The moving mast of a stacker has two channel rails that need joining near the foot. Position switches on the fixed mast also have to sense this part as it passes. In mm, with the mast down: x back, y from the centre, z up.
- Rails: back faces at x 86, from y ±185 to ±230.
- Switch faces at x 104, sensing steel up to 4 mm away.
- Lower end switch centred at z 233: covered only in the first 3 mm of lift.
- Upper end switch centred at z 1,782: covered only in the last 3 mm of the 1,455 mm stroke.
- A third switch, centred at z 300, uncovers after 70 mm of lift.
- The carriage runs in front, as far back as x 66.
- Side force between the rails: 3.9 kN, acting outward at x 28.5, from a 13.7 kN load 100 mm off centre on guides 355 mm apart.
- 200 a year.

The switches, not the load, settle this part. They look for its edges, so the lower edge goes at z 230 and the upper at z 330. The lower switch then loses it after 3 mm of lift. The upper edge reaches z 1,785 at full stroke and covers the upper switch for the last 3 mm. The third switch uncovers when the lower edge has risen 70 mm.

Thickness follows from the gap. A 12.7 mm plate on the rails would stand 5.3 mm from the switches, out of their range. At 15.88 mm the gap is 2.1 mm, which is sensed and still does not touch.

The plate is 436 mm wide and laser-cut from S355. It overlaps each rail by 33 mm and stops 12 mm short of the rail's outer face, which leaves a ledge for the weld. In direct pull, 3.9 kN over 15.88 x 100 mm is 2.5 MPa. But the force acts 65 mm in front of the plate's middle. If the plate alone takes that moment of 255 N m, it bends at 61 MPa. Together that is 63 MPa, still far below the 355 MPa at which S355 yields.

CAD program (OpenSCAD, mm):

```openscad
// Lower inner tie. Thick enough for the end switches to see it.
//
// Drawn flat: x here is the mast's y, y runs up from the mast's z 230, and z runs back from the rails' faces at the mast's x 86.

$fn = 96;

T16 = 15.88;
INNER_Y = 230;
TIE_H = 100;

module tie(t, half) {
    translate([-half, 0, 0])
        cube([2 * half, TIE_H, t]);
}

tie(T16, INNER_Y - 12);
```
